Please design the outlet that takes spilt culture from the floor of a heated shaker chamber down to a drain hose. The chamber floor is 1.52 mm steel sheet with a 7.7 mm hole; take its underside as the datum and measure downward.

The outlet passes through a 14 mm hole in the machine's deck, in line with the floor hole, between 103.5 and 111.4 mm. Below the deck it takes a silicone hose of 9 mm bore and 12.7 mm outside, which needs 22 mm of grip and a 7 mm wide clip. The hose starts to bend at 240 mm, so the outlet must end above that.

The joint at the floor must be watertight, as the drive and the electrics are close by. Pressure is only the head of liquid, under 3 kPa. Culture media, detergent and 70% ethanol will stand in it, and nobody can wipe inside. 400 a year.

Liquid may stand in this outlet for days where no cloth reaches, and a coating inside a narrow bore could be neither applied nor checked reliably. So it is bare 304 stainless tube, sawn to length and deburred inside and out, as a burr would cut the hose and hold liquid, with no other work on it.

The tube is 9.525 mm outside with a 0.9 mm wall. Its 7.7 mm bore matches the hole in the floor, so its end can be welded against the underside without leaving a ledge that holds liquid. The 9 mm hose stretches by about 0.5 mm to go on, and the clip does the rest, so the end stays plain.

The length is 143.5 mm. That brings the end 32 mm below the deck: 22 mm for the hose and 10 mm free above it, so the hose can be pushed fully home. In the deck's 14 mm hole the tube has 2.2 mm of clearance all round.

The model, in CadQuery:

```python
"""Drain stub.

z = 0 is the tube's lower end and z points up; its top end, at z = 143.48, meets the underside of the chamber floor.
STUB_Z (the lower end) and FLOOR_Z (the floor's upper face) are heights above the ground.
"""

import cadquery as cq

THIN = 1.52
STUB = (9.525, 0.9)
STUB_Z = 255
FLOOR_Z = 400

bore = STUB[0] - 2 * STUB[1]
outside = STUB[0]
high = FLOOR_Z - THIN - STUB_Z

result = cq.Workplane("XY").circle(outside / 2).circle(bore / 2).extrude(high)
```
